The foot of a walking robot needs a gripping, quiet layer between its aluminium plate and the floor. With the ankle as origin and y toward the heel, the plate's flat underside runs from y = -156 to 78 and is 84 mm wide at the toes, 100 at the ball and 84 at the heel. A thin plastic shoe surrounds it, 114 mm wide and 251 long, with its lower edge level with that underside; the layer may stand out no more than 3 mm beyond the shoe. One foot at times carries 107 kg on smooth indoor floors. Production takes 100 pieces a year.

Rubber gives both the grip and the quiet step, and a flat layer can be cut from sheet, so no mould is needed for 100 pieces.

The outline is the plate's own, moved out by 7 mm all round: 248 mm long and 114 wide. It thus reaches under the shoe's edge and keeps the thin plastic off the floor. The outline is made of arcs and straight lines without sharp corners, where the rubber would begin to peel. It is the same on both sides of its centre line, so one piece serves the left and the right foot.

The sheet is 4 mm thick. With about 24,000 mm² on the floor, 107 kg press with only 0.04 MPa, so the foot doesn't rock on a soft layer. The sole is bonded to the plate's underside. Screws would need heads sunk in the rubber, and these would reach the floor as it wears.

CAD program (build123d, mm):

```python
"""Sole. x and y are measured from the ankle; z = 0 is the face on the floor, 72 mm below the ankle, and the plate lies on z = 4."""

import math
from build123d import *

ADD = Mode.ADD


def polar(radius, angle):
    return radius * math.cos(math.radians(angle)), radius * math.sin(math.radians(angle))


def wrapped(*discs):
    """The outline of a band laid anticlockwise round discs (u, v, radius); radius 0 is a corner."""
    normals = []
    for (u0, v0, r0), (u1, v1, r1) in zip(discs, discs[1:] + discs[:1]):
        normals.append(math.degrees(math.atan2(v1 - v0, u1 - u0) - math.acos((r0 - r1) / math.hypot(u1 - u0, v1 - v0))))
    on = lambda c, angle: Vector(c[:2]) + Vector(polar(c[2], angle))
    with BuildSketch() as sketch:
        with BuildLine():
            for k, c in enumerate(discs):
                a, b = normals[k - 1], normals[k]
                if c[2]:
                    ThreePointArc(on(c, a), on(c, a + (b - a) % 360 / 2), on(c, b))
                Line(on(c, b), on(discs[(k + 1) % len(discs)], b))
        make_face()
    return sketch.sketch


def along(plane, sketch, start, end, mode=ADD):
    """Extrudes a sketch between two heights over a plane."""
    extrude(plane.offset(start).location * sketch, amount=end - start, dir=plane.z_dir, mode=mode)


def along_z(sketch, z0, z1, mode=ADD):
    along(Plane.XY, sketch, z0, z1, mode)


SOLE_T = 4


def footprint(less):
    return wrapped((-12, -126, 37 - less), (12, -126, 37 - less), (2, -40, 55 - less), (10, 46, 39 - less), (-10, 46, 39 - less), (-2, -40, 55 - less))


with BuildPart() as sole:
    along_z(footprint(0), 0, SOLE_T)

result = sole.part
```
